Front axle of a robotic mower, rocking on a lengthwise pin. x forward from the rear axle, z from the ground.

- Pivot bush: 17 mm outside, 20 long, from x = 381.5 at y = 0, z = 146. The pin's fixed collar ends 0.1 mm behind it.
- Rock ±4°, stopped by fixed 16 mm horns at y = ±30, z = 128, reaching x = 393. Fixed 13 mm posts at y = ±50, z = 125 end at x = 382.4.
- Caster bushes: 10 mm outside, at (374, ±135), flanges at z = 105 and 138. 200 N upward on either wheel, which trails its stem by 25 mm and swivels all round.
- Bumper pad: 70 x 42 mm at z = 128, face at x = 438.5, 4 mm travel, springs at y = ±24. Knocks of 950 N.
- Dock contacts: flat under z = 80, studs at (406.5 and 414, ±30).
- Inside: 14 x 72 mm board at (410, 0, 103), 14 mm coils at (394, ±71), drop sensors over the stems at z = 152, and the lead's sealed coupling, 12 mm across and 44 long, which runs from (419, 22, 156) to the left and 15° rearward.
- A cap closes it at z = 163.
- Sun, rain. 10,000 a year.

Sun and a visible face suggest ASA. I mould it as a tub open at the top, with a 3 mm skin, parted at the cap's seam. Slides from front and rear form the openings for pad, pivot and horns.

The wings are channels 50 mm deep. With 200 N on a caster whose wheel has swung outward, 75 + 25 = 100 mm out from the wing's foot, the stress is 20,000/3,400 = 5.9 MPa, so stiffness comes free.

The horns enter round windows of 20.9 mm. They have 2.45 mm of room at 35 mm from the pivot, which is the 4°. A box, open at the top, holds the pivot bush's far end. A knock goes from the pad into a 3.4 mm wall, through two webs into the skin, and back to pads that stand 0.4 mm ahead of the fixed posts, so the posts share the load once the pivot gives by 0.3 mm. The 950 N needs a test.

Towers carry two bushes per stem, 33 mm over the flanges. A lip under the cap keeps rain out and holes drain the rest.

CAD program (build123d, mm):

```python
"""Axle beam."""

import math
from functools import cache
from build123d import *

PIVOT_Z = 146
STEM_X = 374
STEM_Y = 135
SKIN = 3
THIN = 2.5
RIB = 2
DRAFT = 1
COVE = 1.6
ROOT = 0.7
CLEAR = 4.4
WELL_D = 9.4
SMALL_BOSS_D = 6.4
SMALL_PILOT = 2.3
TIGHT = 0.08  # a press fit in a moulding wants 0.2, so every pressed part is also caught between shoulders or clips
BEAM_PLAN = ((387, 0, 300), (384, 58, 30), (372, 76, 30), (347, 154, 7), (391, 154, 9), (422, 51, 6), (431, 38, 10), (437, 0, 130))
CHIN_PLAN = ((398.5, 55, 6), (470, 55, 0))
HORN_Y = 30
HORN_Z = 128
HORN_D = 16
POST_Y = 50
POST_Z = 125
POST_D = 13
POST_END = 382.4
POST_GAP = 0.4
BEAM_Z = 113
SEAM_Z = 163
CHIN_Z = 80
BEAM_LEAN = 2.5
BEAM_STEP = (125, 0.6)
LAP = (1.6, 3)
PAD_W, PAD_H, PAD_Z, PAD_X, PAD_POST_Y = 70, 42, 128, 438.5, 24
PAD_WALL_X = 420
BUSH_X = 381.5
PIN_D = 15
PAD_WALL_T, PAD_WEB_Y, PAD_WEB_T = 3.4, 38.2, 4.2  # the wall that stops the pad, and the two webs that hang it on the skin, at their roots
PIVOT_BOX = (390.9, 401.7, 28)  # the box that carries the bush's far end: back of its hollow, front, width
TOWER_FOOT = 99
STEM_BUSHES = (105, 138)
DROP_SENSOR_Z = 152
DROP_SENSOR_PITCH = 24
COIL_AT, COIL_Z, CAP_SCREW_AT = (394, 71), 88, (387, 93)
CONTACT_Y = 30
CONTACT_HOLES = (406.5, 414)
CHIN_DRAINS = ((424.6, 0), (413, 40.5))
WING_DRAINS = ((405, 61), (382, 113))
COUPLING_AT, COUPLING_TURN, COUPLING_D, COUPLING_L, STRUT_Y = (419, 22, 156), 15, 12, 44, 53  # the sealed plug and socket of the axle's lead
FRONT_AT = (410, 0, 103)
FRONT_HOLES = ((0, 14),)
COUPLING = Plane(COUPLING_AT, x_dir=(0, 0, 1), z_dir=Vector(0, 1, 0).rotate(Axis.Z, COUPLING_TURN)).location
CUT_OUT = Mode.SUBTRACT


def tan(degrees):
    return math.tan(math.radians(degrees))


def pairs(*places):
    """Each place and its twin on the right side."""
    return [(p[0], side * p[1], *p[2:]) for p in places for side in ((1, -1) if p[1] else (1,))]


def both(*shapes):
    return [*shapes, *(shape.mirror(Plane.XZ) for shape in shapes)]


def whole(half):
    return (*half, *((x, -y, r) for x, y, r in reversed(half) if y))


def oblong(length, width, r, x=0, y=0):
    return tuple((x + i * length / 2, y + j * width / 2, r) for i, j in ((-1, 1), (1, 1), (1, -1), (-1, -1)))


def outline(plan, inset=0.0, z=0.0):
    """A clockwise plan with its corners rounded, moved inward by inset."""
    corners, ends, edges = [Vector(x, y, z) for x, y, _ in plan], [], []
    for k, corner in enumerate(corners):
        a, b = (corner - corners[k - 1]).normalized(), (corners[(k + 1) % len(plan)] - corner).normalized()
        middle, convex = Vector(a.Y + b.Y, -a.X - b.X), 1 if a.cross(b).Z < 0 else -1
        corner = corner + middle * (inset / (1 + a.dot(b)))
        r, turn = plan[k][2] and max(plan[k][2] - convex * inset, 0.6), math.acos(a.dot(b)) / 2
        ends.append((corner - a * (r * math.tan(turn)), corner + middle.normalized() * (convex * r * (1 / math.cos(turn) - 1)), corner + b * (r * math.tan(turn))))
    for k, (start, middle, end) in enumerate(ends):
        if plan[k][2]:
            edges.append(Edge.make_three_point_arc(start, middle, end))
        edges.append(Edge.make_line(end, ends[(k + 1) % len(plan)][0]))
    return Wire(edges)


def drafted(plan, z0, z1, inset=0.0, draft=DRAFT):
    """A prism that narrows from z0 to z1."""
    return Solid.make_loft([outline(plan, inset, z0), outline(plan, inset + abs(z1 - z0) * tan(draft), z1)], ruled=True)


def turned(*profile):
    """A solid of revolution about z through (radius, height)."""
    return Solid.revolve(Face(Wire.make_polygon([(r, 0, z) for r, z in profile])), 360, Axis.Z)


def peg(d, z0, z1, at=(0, 0), draft=0.6):
    """A round boss or core pin, d across at z0, that narrows toward z1."""
    return Pos(*at) * turned((0, z0), (d / 2, z0), (d / 2 - abs(z1 - z0) * tan(draft), z1), (0, z1))


def boss(d, tip, root, at=(0, 0), draft=0.6):
    """A boss that is d across at its tip and grows toward its root."""
    return peg(d, tip, root, at, -draft)


def bore(d, mouth, end, at=(0, 0), lead=0.4, draft=0.0):
    """A hole with a lead-in at its mouth."""
    way = math.copysign(lead, end - mouth)
    return Pos(*at) * turned((0, mouth - way), (d / 2 + 2 * lead, mouth - way), (d / 2, mouth + way), (d / 2 - abs(end - mouth) * tan(draft), end), (0, end))


def screw_hole(d, mouth, end, at=(0, 0)):
    """The cored hole of a tapping screw, d across half-way down the thread."""
    return bore(d + 0.1, mouth, end, at, draft=0.55)


def hole(d, z0, z1, at=(0, 0)):
    return peg(d, z0, z1, at, 0)


def bearing_seat(d, mouth, end, at=(0, 0), lead=0.4):
    """A drafted bore with six straight crush ribs."""
    start = mouth - math.copysign(1, end - mouth)
    return [bore(d - TIGHT, mouth, end, at, lead), peg(d + 0.7, start, end, at) - [Location(at, 60 * k) * rib((-d, 0), (d, 0), end, start, 1.6) for k in range(3)]]


def rib(a, b, z0, z1, t=RIB, draft=0.55, r=0):
    """A rib from a to b, t thick at its root z0; r rounds its ends."""
    way = Vector(*b) - Vector(*a)
    return Location((Vector(*a) + Vector(*b)) / 2, math.degrees(math.atan2(way.Y, way.X))) * drafted(oblong(way.length, t, r), z0, z1, draft=draft)


def brick(x0, x1, y0, y1, z0, z1):
    return Solid.make_box(abs(x1 - x0), abs(y1 - y0), abs(z1 - z0), Plane((min(x0, x1), min(y0, y1), min(z0, z1))))


def sharp(solid, low=-500, high=500, inside=True):
    """The sharp inside corners of a solid that lie between two heights, or its sharp outside edges."""
    found, first = ShapeList(), {}
    for face in solid.faces():
        for edge in face.edges():
            if first.setdefault(edge, face) != face and all(low - 0.01 < (edge @ t).Z < high + 0.01 for t in (0, 0.5, 1)):
                a, b = face.normal_at(edge @ 0.5), first[edge].normal_at(edge @ 0.5)
                if a.dot(b) < 0.8 and solid.is_inside(edge @ 0.5 + (a - b) * 0.1) == inside:
                    found.append(edge)
    return found


def rounded(shape, radius, low=-500, high=500):
    """A solid with its edges rounded between two heights. Cut from a piece, it leaves round corners."""
    solid = shape.solid()
    return solid.fillet(radius, sharp(solid, low, high, inside=False))


def across(profile, reach=200):
    """A side view (x, z) drawn out along y."""
    return Solid.extrude(Face(Wire.make_polygon([(x, -reach, z) for x, z in profile])), (0, 2 * reach, 0))


def forward(y, z):
    """The place of a feature whose own z runs along x."""
    return Plane((0, y, z), x_dir=(0, 1, 0), z_dir=(1, 0, 0)).location


SENSOR_POSTS = pairs(*((STEM_X + k * DROP_SENSOR_PITCH / 2, STEM_Y) for k in (-1, 1)))


@cache
def beam_skin(inset=0.0):
    top, foot = SEAM_Z + inset, CHIN_Z + inset
    leaning = [(x - (SEAM_Z - foot) * tan(BEAM_LEAN) * (k > 3), y, r) for k, (x, y, r) in enumerate(BEAM_PLAN)]
    body = Solid.make_loft([outline(whole(BEAM_PLAN), inset, top), outline(whole(leaning), inset + (top - foot) * tan(DRAFT), foot)], ruled=True)
    (back, wide, r), (front, _, _) = CHIN_PLAN
    chin = Solid.make_loft([outline(whole(((back - 0.2, wide + 1.5, r), (front, wide + 1.5, 0))), inset, BEAM_Z + 7), outline(whole(((back + 0.8, wide - 9, r), (front, wide - 9, 0))), inset, CHIN_Z - 10)], ruled=True)
    return body - rounded(brick(300, 460, -200, 200, CHIN_Z - 5, BEAM_Z + inset) - chin, COVE, BEAM_Z)


def cap_wells(wall=0.0, roof=0.0):
    return [peg(WELL_D + 2 * wall, SEAM_Z - SKIN + roof, BEAM_Z + 1 if wall else BEAM_Z - 1, at, -0.6) for at in pairs(CAP_SCREW_AT)]


STEM_SEATS, BUSH_SEAT_L = (STEM_BUSHES[0] + 1, STEM_BUSHES[1] - 1), 9.5  # under the bushes' flanges


@cache
def make_beam():
    floor, stems, (low, high), (front_x, _, board_z) = BEAM_Z + SKIN, pairs((STEM_X, STEM_Y)), STEM_SEATS, FRONT_AT
    plan, posts = whole(BEAM_PLAN), [(front_x + x, y) for x, y in pairs(*FRONT_HOLES)]
    with BuildPart() as beam:
        add(beam_skin())
        add(rounded(beam_skin(SKIN), COVE, high=SEAM_Z), mode=CUT_OUT)
        add(both(drafted(oblong(200, 120, 0, STEM_X, 118), BEAM_Z - 1, BEAM_STEP[0]) - beam_skin(BEAM_STEP[1]) - drafted(oblong(200, 10, 0, STEM_X, 54), 100, 130)), mode=CUT_OUT)
        add(drafted(plan, SEAM_Z - 0.5, SEAM_Z + LAP[1], LAP[0] + 0.15) - drafted(plan, SEAM_Z + LAP[1] + 1, SEAM_Z - 1, SKIN - 0.1))  # the lip that keeps rain out of the seam

        # Caster towers with posts for the wheel drop sensors, coil pockets, wells for the cap's screws, and the wings' drains
        add([*(boss(d, tip, root, at, draft) for at in stems for d, tip, root, draft in ((26.8, TOWER_FOOT, BEAM_Z + 1, 1.2), (15.4, high, floor - 1, 0.6))),
             *(boss(19.4, COIL_Z, BEAM_Z + 1, at) for at in pairs(COIL_AT)), *cap_wells(THIN, SKIN)])
        fillet([edge for edge in sharp(beam.part, BEAM_Z, floor) if edge.is_closed], COVE)
        add([*(boss(SMALL_BOSS_D, DROP_SENSOR_Z, floor - 1, at) for at in SENSOR_POSTS), *both(rib(*SENSOR_POSTS[::2], floor - 1, high - 3, 2.4))])
        add([rounded(bore(23, TOWER_FOOT, BEAM_Z, at, draft=2) - boss(15.4, low, BEAM_Z + 1, at), ROOT, BEAM_Z) for at in stems], mode=CUT_OUT)
        add([*(cut for at in stems for cut in (*bearing_seat(10, low, low + BUSH_SEAT_L, at, 0.3), *bearing_seat(10, high, high - BUSH_SEAT_L, at, 0.3), peg(9.4, high - 1, low + 1, at))),
             *(screw_hole(SMALL_PILOT, DROP_SENSOR_Z, DROP_SENSOR_Z - 24, at) for at in SENSOR_POSTS), *(hole(5, BEAM_Z - 0.1, floor + 1, at) for at in pairs(*WING_DRAINS)),
             *(rounded(boss(14.1, COIL_Z + THIN, floor + 1, at), THIN / 2, high=BEAM_Z) for at in pairs(COIL_AT)), *cap_wells(), *(hole(CLEAR, SEAM_Z + 1, SEAM_Z - 5, at) for at in pairs(CAP_SCREW_AT))], mode=CUT_OUT)

        # Boxed pivot seat, windows for the horns, and strutted pads for the posts
        back, front, wide = PIVOT_BOX
        add(drafted(oblong(front - back + SKIN, wide, SKIN, (front + back - SKIN) / 2), floor - 1, PIVOT_Z + 12.5, draft=0.55))
        fillet([edge for edge in beam.edges(Select.NEW) if edge.bounding_box().min.X < front - SKIN], 1.2)
        add(rounded(drafted(oblong(front - back - SKIN, wide - 2 * SKIN, COVE, (front + back - SKIN) / 2), floor, SEAM_Z, draft=-0.55), 1.2, high=floor), mode=CUT_OUT)
        strut, top = rib((383, STRUT_Y), (425, STRUT_Y), BEAM_Z - 12, COUPLING_AT[2] + 4, 3.1) & beam_skin(SKIN / 2), POST_Z + 8
        add([strut - across([(380, top), (401, top), (401.3, SEAM_Z), (380, SEAM_Z)]), strut.mirror(Plane.XZ) - across([(380, top), (401, top), (423, SEAM_Z), (380, SEAM_Z)])])
        fillet(beam.edges(Select.NEW), ROOT)
        add([forward(0, PIVOT_Z) * boss(23, BUSH_X + 1, BEAM_PLAN[0][0] + 1), *both(forward(POST_Y, POST_Z) * boss(POST_D + 4.6, POST_END + POST_GAP, 386))])
        add([forward(0, PIVOT_Z) * bore(PIN_D + 2 - TIGHT, BUSH_X + 1, front + 1), *(forward(y, HORN_Z) * peg(HORN_D + 4.9, 382, 392) for y in (HORN_Y, -HORN_Y))], mode=CUT_OUT)

        # The left strut ends in a fork that holds the lead's coupling
        r = COUPLING_D / 2 - 0.15
        add(COUPLING * hole(2 * r, 20, COUPLING_L).fuse(Rot(0, 90, 0) * drafted(oblong(24, 2 * r, 0, 12 - COUPLING_L), 0, 5, draft=-DRAFT)), mode=CUT_OUT)

        # Bumper window; its spring wall with two webs, bosses, contact holes and drains
        add([rib((PAD_WALL_X, -38), (PAD_WALL_X, 38), CHIN_Z + 1, PAD_Z + 16, PAD_WALL_T, r=1.2), *(boss(SMALL_BOSS_D, board_z, CHIN_Z + 1, at) for at in posts)])
        fillet(beam.edges(Select.NEW), ROOT)
        webs = drafted(oblong(30, 2 * PAD_WEB_Y + PAD_WEB_T, COVE + ROOT, PAD_WALL_X - PAD_WALL_T / 2 + 15), CHIN_Z + 1, PAD_Z + 16, draft=0.55)
        bay = drafted(oblong(30, 2 * PAD_WEB_Y - PAD_WEB_T, ROOT, PAD_WALL_X + PAD_WALL_T / 2 + 15), CHIN_Z + 1, PAD_Z + 16, draft=-0.55)
        add((webs - bay) & beam_skin(SKIN / 2))
        add([forward(0, PAD_Z) * drafted(oblong(PAD_W + 0.8, PAD_H + 0.8, 4.4), PAD_WALL_X + 2, PAD_X, draft=-DRAFT), *(forward(y, PAD_Z) * hole(7.4, PAD_WALL_X - 3, PAD_WALL_X + 3) for y in (PAD_POST_Y, -PAD_POST_Y)),
             *(screw_hole(SMALL_PILOT, board_z, CHIN_Z + SKIN, at) for at in posts), *(hole(3.4, CHIN_Z - 1, CHIN_Z + SKIN + 1, at) for at in pairs(*CHIN_DRAINS, *((x, CONTACT_Y) for x in CONTACT_HOLES)))], mode=CUT_OUT)
    return beam.part


result = make_beam()
```
